All loads in a left robot hand meet in this piece, 200 a year. Heights count from the wrist's face, the rest from its axis. Four fingers stand at 9.6 and 28.8 mm to either side, with knuckles at 120, 123, 125.5 and 120.5 mm from the little finger on. Their brackets, and cylinder posts 67.7 mm lower, have feet 5 mm wide that seat 7.3 mm behind the axis. Each bracket also has a shoulder that rests on this piece's top edge, 8 mm below its knuckle. Each cylinder is 13.2 mm wide, lies 1 mm in front of the axis and pulls with up to 400 N. The thumb's bracket seats in that plane 15 to 21.7 mm out, at 30 to 62 mm; its cylinder's anchor 15 to 23.4 mm out on the other side, at 47.5 to 56 mm. Behind goes a 66 × 29 mm circuit board, centred at 87.5 mm. A back cover seats 10 mm behind the axis with four M1.6 screws, 36 mm to either side at 64.5 mm and 37.6 mm at 99 mm; a palm shell seats 2 mm in front of it with four more, 9 mm to either side at 23 mm and 19.2 mm at 105 mm. Below, a wrist groove 12.05 mm wide, centred 4 mm behind the axis with its floor at 16.5 mm, takes four M3 screws.

Every finger's alignment depends on this piece, so I mill it from one plate of 6061-T6, with all seats for the fingers and the thumb cut from the palm side in one clamping.

The plate is 3.3 mm thick. Since the cylinders pull in front of it, they bend it, so three ribs 8.7 mm high rise between them. The gaps are 6 mm, and ribs of 4.6 mm leave 0.7 mm each side. With four rods at 400 N, the weakest section sees about 90 MPa, a third of yield.

Grooves 0.6 mm deep and 5.05 mm wide hold brackets and posts square. The rods' pull runs along the grooves. It presses each bracket's shoulder onto the plate's top edge, where 400 N on 5 × 2.7 mm makes about 30 MPa. A post has no such shoulder, so its two M2 screws hold it, at 200 N across each screw. The two screws in each foot, bracket or post, also take its tilt in tension. Windows behind the cylinders let the leads through to the board. The board's four pads stand behind the two outer ribs, which gives their M2 threads more depth than the plate has.

The foot thickens to 12 mm to fill the wrist's groove and take four M3 threads.

The part in FreeCAD (millimetres):

```python
"""Palm frame."""

import math
import FreeCAD as App
import Part
from FreeCAD import Vector

THREAD_DEPTH, TAP_DRILL, PITCH = {1.6: 3.7, 2: 4.2, 3: 6.5}, {1.6: 1.25, 2: 1.6, 2.5: 2.05, 3: 2.5}, {1.6: 0.35, 2: 0.4, 2.5: 0.45, 3: 0.5}
CLEARANCE_D = {2: 2.2, 3: 3.4}
FINGER_PITCH = 19.2
FINGER_X = [(k - 1.5) * FINGER_PITCH for k in range(4)]
KNUCKLE_Z = (120, 123, 125.5, 120.5)
BRACKET_W = 5
SHOULDER_Z = -8
BRACKET_END = -17.8
BRACKET_SCREWS, POST_SCREWS = (-10.5, -15.3), (-0.6, -5.4)
POST_W = 5
POST_R = 2.6
POST_END = -8.5
TAIL_DROP = 67.7
SWING_Z = 50
HUB_Z = (34.2, 57.8)
SWING_FLOAT = 0.3
THUMB_FLANGE_T = 0.4
BRACKET_X = (15, 21.7)
BRACKET_ARM = 3.5
THUMB_BRACKET_SCREWS = (34, 42, 50, 58)
ANCHOR_X = (-23.4, -15)
ANCHOR_Z = (-POST_W / 2, 6)
ANCHOR_SCREW = 2.2
FRAME_BACK, FRAME_FACE, SEAT_Y, RIB_Y, RIB_W = -10, -6.7, -7.3, 2, 4.6
FOOT_W, FOOT_Z, FOOT_SCREWS, FOOT_Y = 38, (16.5, 26), (-13, -5, 5, 13), -4
RIB_Z, GROOVE_R, SEAT_PLAY = (70, 108), 2.1, 0.05
BOARD_LIFT = 0.4
BOARD_HOLES = [(x, z) for z in (82.5, 98.5) for x in (-FINGER_PITCH, FINGER_PITCH)]
LEAD_WINDOW_W, LEAD_WINDOW_Z, HOST_WINDOW, WINDOW_R = 9.6, (5.5, 96), ((4, 12.5), (29, 42)), 3.1
SWING_LEAD_HOLE, BEND_LEAD_HOLE, LEAD_HOLE_D = (-20.5, 43), (FINGER_PITCH, 65.8), 5.5  # a lead's plug passes through
BACK_SCREWS = tuple((side * x, z) for x, z in ((36, 64.5), (37.6, 99)) for side in (-1, 1))
PALM_SCREWS = tuple((side * x, z) for x, z in ((9, 23), (FINGER_PITCH, 105)) for side in (-1, 1))
TAIL_Z = [z - TAIL_DROP for z in KNUCKLE_Z]
ARM_Z = (HUB_Z[0] - THUMB_FLANGE_T - SWING_FLOAT / 2 - BRACKET_ARM, HUB_Z[1] + THUMB_FLANGE_T + SWING_FLOAT / 2 + BRACKET_ARM)
ANCHOR_SCREWS = [(sum(ANCHOR_X) / 2 + side * ANCHOR_SCREW, sum(ANCHOR_Z) / 2 + row * ANCHOR_SCREW) for row in (-1, 1) for side in (-1, 1)]


def outline(*corners):
    """A face wrapped anticlockwise round circles (x, z, radius): no radius is a sharp corner, a negative one a hollow."""
    rings = [(Vector(c[0], 0, c[1]), c[2] if len(c) > 2 else 0) for c in corners]
    runs = []
    for (a, ra), (b, rb) in zip(rings, rings[1:] + rings[:1]):
        way = math.atan2((b - a).z, (b - a).x) - math.asin((rb - ra) / (b - a).Length)
        out = Vector(math.sin(way), 0, -math.cos(way))
        runs.append((way, a + out * ra, b + out * rb))
    edges = []
    for (way, a, b), (next_way, c, _), (centre, r) in zip(runs, runs[1:] + runs[:1], rings[1:] + rings[:1]):
        edges.append(Part.LineSegment(a, b).toShape())
        if (c - b).Length > 1e-6:
            # Hollows turn clockwise, the other corners anticlockwise
            turn = (next_way - way) % math.copysign(2 * math.pi, r)
            middle = way + turn / 2
            edges.append(Part.Arc(b, centre + Vector(math.sin(middle), 0, -math.cos(middle)) * r, c).toShape())
    return Part.Face(Part.Wire(edges))


def span(u, v, radius=0):
    """A rectangle from u[0] to u[1] and v[0] to v[1]."""
    (a, b), (c, d) = sorted(u), sorted(v)
    return outline((a + radius, c + radius, radius), (b - radius, c + radius, radius), (b - radius, d - radius, radius), (a + radius, d - radius, radius))


def slab(face, start, end):
    """The face, drawn in x and z, extruded along y."""
    low, high = sorted((start, end))
    return face.translated(Vector(0, high, 0)).extrude(Vector(0, low - high, 0))


def bores(places, d, axis, start, end):
    """Cylinders along y or z, placed in the other two axes in their order."""
    low, high = sorted((start, end))
    if axis == "y":
        return [Part.makeCylinder(d / 2, high - low, Vector(x, low, z), Vector(0, 1, 0)) for x, z in places]
    return [Part.makeCylinder(d / 2, high - low, Vector(x, y, low)) for x, y in places]


def tapped(places, d, face, way, axis="y"):
    """Blind threads that start in a face and run that way, with the tap drill two pitches deeper."""
    deep = THREAD_DEPTH[d]
    return bores(places, d, axis, face, face + way * deep) + bores(places, TAP_DRILL[d], axis, face, face + way * (deep + 2 * PITCH[d]))


def around(middle, width):
    return (middle - width / 2, middle + width / 2)


FRAME_SEATS = ([(around(x, BRACKET_W + SEAT_PLAY), (z + BRACKET_END - GROOVE_R, z)) for x, z in zip(FINGER_X, KNUCKLE_Z)]
               + [(around(x, POST_W + SEAT_PLAY), (z + POST_END - GROOVE_R, z + POST_R + GROOVE_R)) for x, z in zip(FINGER_X, TAIL_Z)]
               + [((BRACKET_X[0] - SEAT_PLAY / 2, BRACKET_X[1] + SEAT_PLAY / 2), (ARM_Z[0] - GROOVE_R, ARM_Z[1] + GROOVE_R)),
                  ((ANCHOR_X[0] - GROOVE_R, ANCHOR_X[1] + GROOVE_R), (SWING_Z + ANCHOR_Z[0] - SEAT_PLAY / 2, SWING_Z + ANCHOR_Z[1] + SEAT_PLAY / 2))])
FRAME_WINDOWS = ([(around(x, LEAD_WINDOW_W), (z + LEAD_WINDOW_Z[0], LEAD_WINDOW_Z[1])) for x, z in zip(FINGER_X, TAIL_Z)]
                 + [([side * x for x in HOST_WINDOW[0]], HOST_WINDOW[1]) for side in (-1, 1)])
FRAME_SCREWS = ([(x, z + dz) for x, z in zip(FINGER_X, KNUCKLE_Z) for dz in BRACKET_SCREWS] + [(x, z + dz) for x, z in zip(FINGER_X, TAIL_Z) for dz in POST_SCREWS]
                + [(sum(BRACKET_X) / 2, z) for z in THUMB_BRACKET_SCREWS] + [(x, SWING_Z + z) for x, z in ANCHOR_SCREWS])

tops = [z + SHOULDER_Z for z in KNUCKLE_Z]
(low_x, low_z), (high_x, high_z) = BACK_SCREWS[1], BACK_SCREWS[3]
flank = [(FOOT_W / 2, FOOT_Z[0]), (FOOT_W / 2 + 3.1, 23, -3.1), (27, 40, 6), (low_x - 1.7, low_z - 1, 4), (high_x - 1.4, high_z, 3)]
crown = [(33, tops[3] - 2, 2), (FINGER_PITCH + 2.1, tops[3] + 2.1, -2.1), (FINGER_PITCH - 2, tops[2] - 2, 2), (4, tops[2] - 2, 2), (-1, tops[1] + 2.1, -2.1),
         (-FINGER_PITCH + 3.5, tops[1] - 2, 2), (-FINGER_PITCH - 2.1, tops[0] + 2.1, -2.1), (-33, tops[0] - 2, 2)]
frame = slab(outline(*flank, *crown, *[(-c[0], *c[1:]) for c in reversed(flank)]), FRAME_BACK, FRAME_FACE)

# Foot, ribs between the cylinders, and pads for the board
rib, foot = RIB_W / 2, FOOT_W / 2
raised = [slab(outline((-foot, FOOT_Z[0]), (foot, FOOT_Z[0]), (foot - 3, FOOT_Z[1] - 3, 3), (rib + 3.1, FOOT_Z[1] + 3.1, -3.1), (0, RIB_Z[1] - rib, rib),
                       (-rib - 3.1, FOOT_Z[1] + 3.1, -3.1), (3 - foot, FOOT_Z[1] - 3, 3)), FRAME_FACE, RIB_Y)]
for x in (-FINGER_PITCH, FINGER_PITCH):
    raised.append(slab(outline((x, RIB_Z[0] + rib, rib), (x, RIB_Z[1] - rib, rib)), FRAME_FACE, RIB_Y))
raised += bores(BOARD_HOLES, 4.6, "y", FRAME_BACK - BOARD_LIFT, FRAME_BACK)
frame = frame.fuse(raised).removeSplitter()

# Grooves that locate brackets and posts, their screw holes, and windows for the leads
frame = frame.cut([slab(span(*seat, GROOVE_R), SEAT_Y, FRAME_FACE) for seat in FRAME_SEATS])
frame = frame.cut([slab(span(*window, WINDOW_R), FRAME_BACK, FRAME_FACE) for window in FRAME_WINDOWS])
frame = frame.cut(bores([SWING_LEAD_HOLE, BEND_LEAD_HOLE], LEAD_HOLE_D, "y", FRAME_BACK, FRAME_FACE) + bores(FRAME_SCREWS, CLEARANCE_D[2], "y", FRAME_BACK, FRAME_FACE))
frame = frame.cut(bores(BACK_SCREWS, 1.6, "y", FRAME_BACK, FRAME_FACE) + tapped(PALM_SCREWS, 1.6, RIB_Y, -1))
frame = frame.cut(tapped(BOARD_HOLES, 2, FRAME_BACK - BOARD_LIFT, 1) + tapped([(x, FOOT_Y) for x in FOOT_SCREWS], 3, FOOT_Z[0], 1, "z"))

result = frame.removeSplitter()
Part.show(result)
```
